Background: a clear acrylic panel slides out of a jewellery case, and the user draws it by a handle in the middle of its front. The handle is also the ornament of the case and should sparkle.

Requirements, measured from the panel's front face:
- A round acrylic peg stands out 9.5 mm. It is 5.0 mm thick at the face and 4.8 mm at the tip, which has a 0.4 mm chamfer.
- The face round it is 38.5 mm wide and flat to within 0.2 mm.
- The next handles are 41.5 mm to either side, and fingers must fit between them.
- The handle may project 25 mm.
- It must take a 30 N straight pull.
- It lives in a bedroom, in daylight.
- Quantity: 150,000 a year.

Clear acrylic matches the panel and cements well to its peg. The knob is moulded, with two slides forming the narrow neck.

The head is a ten-sided cut, 17.5 mm across its corners, which leaves 24 mm between neighbouring knobs for the fingers. It narrows to a 9 mm neck, so the fingertips can pull from behind. Ten small facets fall at 38 degrees round the flat top to catch the light. The whole knob is 13.5 mm long.

A 15 mm foot sits against the panel and covers the joint. The socket is 5.2 mm wide at its mouth, tapers with the peg and is 10 mm deep. That leaves 0.1 mm all round for cement and 0.5 mm at the end, so the foot seats first. The socket also cores out the thick head. A 30 N pull spreads over about 140 mm² of cement, or 0.2 MPa.

The model, in FreeCAD:

```python
"""Crystal knob."""

import math

import FreeCAD as App
import Part
from FreeCAD import Vector

DRAFT = 0.5
PEG_D = 5
FOOT_D, FOOT_T, NECK_D, NECK_Z = 15, 1.5, 9, 3.5
FACETS, GEM_D, GIRDLE_Z, GIRDLE_H, TABLE_D, GEM_H = 10, 17.5, 7.5, 2, 10, 13.5  # the cut
STAR_R, STAR_ANGLE = 4.2, 38
SOCKET_D, SOCKET_L = PEG_D + 0.2, 10  # with room for the cement

Z_AXIS = Vector(0, 0, 1)


def polygon(d, z):
    points = []
    for i in range(FACETS):
        a = 2 * math.pi * i / FACETS
        points.append(Vector(d / 2 * math.cos(a), d / 2 * math.sin(a), z))
    return Part.makePolygon(points + points[:1])


sections = [
    polygon(NECK_D + 1, NECK_Z),
    polygon(GEM_D, GIRDLE_Z),
    polygon(GEM_D, GIRDLE_Z + GIRDLE_H),
    polygon(TABLE_D, GEM_H),
]
knob = Part.makeLoft(sections, True, True)  # solid, ruled

# star facets round the table
star = Part.makeBox(GEM_D, GEM_D, GEM_H, Vector(-GEM_D / 2, -GEM_D / 2, 0))
star = star.rotated(Vector(0, 0, 0), Vector(0, 1, 0), STAR_ANGLE)
star = star.translated(Vector(STAR_R, 0, GEM_H))
stars = [star.rotated(Vector(0, 0, 0), Z_AXIS, 360 / FACETS * i) for i in range(FACETS)]
knob = knob.cut(stars)

profile = Part.makePolygon([
    Vector(0, 0, 0),
    Vector(FOOT_D / 2, 0, 0),
    Vector(FOOT_D / 2, 0, FOOT_T),
    Vector(NECK_D / 2, 0, NECK_Z - 1),
    Vector(NECK_D / 2, 0, NECK_Z),
    Vector(0, 0, NECK_Z),
    Vector(0, 0, 0),
])
foot = Part.Face(profile).revolve(Vector(0, 0, 0), Z_AXIS, 360)

socket_end_r = SOCKET_D / 2 - SOCKET_L * math.tan(math.radians(DRAFT))
socket = Part.makeCone(SOCKET_D / 2, socket_end_r, SOCKET_L)

result = knob.fuse(foot).cut(socket)
Part.show(result)
```
